A drone's three battery packs lie on shelves between two upright walls. The front needs a cover that keeps the walls square and lets the packs' sockets through.

Datum: the rack's middle as y = 0, the lowest shelf's underside as z = 0. Shelves repeat every 55 mm.

- Each shelf has two front tabs with M4 nuts at y ±130, z 12.
- Each pack's socket, 46 x 26 mm, stands out at y 40, z 25.5. The packs are pushed in from behind by hand, between rails that leave them 1 mm of play on either side.
- Two straps per pack, 20 x 1.5 mm, come forward under its shelf, cross the front at y ±106 and turn back over the pack's top at z 49.5. They hold 120 N together and stay in place when the pack is out.
- Room: 315 mm wide, 183 mm high.
- Too large for the deburring drum.
- 60 a year.

Screwed to all six tabs, a flat sheet keeps the rack from leaning sideways. It works in its own plane, so 1.5 mm of 5052 is enough, cut by laser with no bends. The panel is 280 x 171 mm.

The socket windows are 52 x 32 mm. That is 3 mm of room on every side, against 1 mm of play between the rails, so a pack pushed in from behind finds its way through without being aimed.

The strap slots are 26.5 x 5.5 mm and start level with the packs' tops, so a strap turns back over its pack without being lifted off it. They end at the next shelf's underside, so the lower four also let out the straps that run under that shelf: 3 mm of webbing in 5.5 mm. Because the slots are closed, the straps stay threaded while packs are changed. A laser-cut edge would saw at the webbing under load, so the mill breaks the edges by 0.5 mm on both faces, round the six strap slots and along the bottom edge, where the lowest straps turn. The bottom edge runs into rounded corners, so the cutter carries on round the whole outline.

CAD program (CadQuery, mm):

```python
"""Plug panel. Closes the rack's front and stiffens it sideways. The packs' sockets stand out through it, and their straps stay threaded in its slots. Drawn flat: the rack's y runs along the sketch's x, and heights run along its y, from 441 mm below the lowest shelf's underside."""

import cadquery as cq

CLEAR = {2.5: 2.9, 3: 3.4, 4: 4.5, 5: 5.5, 6: 6.6}
SHELF_Z = (441, 496, 551)
SHELF_T = 1.5
SHELF_SCREW_Y = (-130, 130)
SHELF_SCREW_Z = 12
TAB_Y = (92, 140)
PACK_H = 48
STRAP_Y = (-106, 106)
STRAP_W = 20
PANEL_T, PANEL_TOP, PANEL_ROOM = 1.5, 612, 3
EDGE_BREAK = 0.5  # on both faces, where straps turn
PLUG_Y = 40
PLUG_L = 46
PLUG_W = 26
PACK_TOP, STRAP_SLOT_H = SHELF_T + PACK_H, SHELF_Z[1] - SHELF_Z[0] - SHELF_T - PACK_H

# Round the strap slots and the outline
panel = (
    cq.Workplane("XY")
    .moveTo(0, (SHELF_Z[0] + PANEL_TOP) / 2)
    .rect(2 * TAB_Y[1], PANEL_TOP - SHELF_Z[0])
    .extrude(PANEL_T)
    .edges("|Z")
    .fillet(4)
    .pushPoints([(y, z + PACK_TOP + STRAP_SLOT_H / 2) for y in STRAP_Y for z in SHELF_Z])
    .slot2D(STRAP_W + 1 + STRAP_SLOT_H, STRAP_SLOT_H)
    .cutBlind(PANEL_T)
    .faces("|Z")
    .edges()
    .chamfer(EDGE_BREAK)
)

plugs = (
    cq.Workplane("XY")
    .pushPoints([(PLUG_Y, z + PACK_TOP - PACK_H / 2) for z in SHELF_Z])
    .rect(PLUG_L + 2 * PANEL_ROOM, PLUG_W + 2 * PANEL_ROOM)
    .extrude(PANEL_T)
    .edges("|Z")
    .fillet(PANEL_ROOM)
)

screws = (
    cq.Workplane("XY")
    .pushPoints([(y, z + SHELF_SCREW_Z) for y in SHELF_SCREW_Y for z in SHELF_Z])
    .circle(CLEAR[4] / 2)
    .extrude(PANEL_T)
)

result = panel.cut(plugs).cut(screws)
```
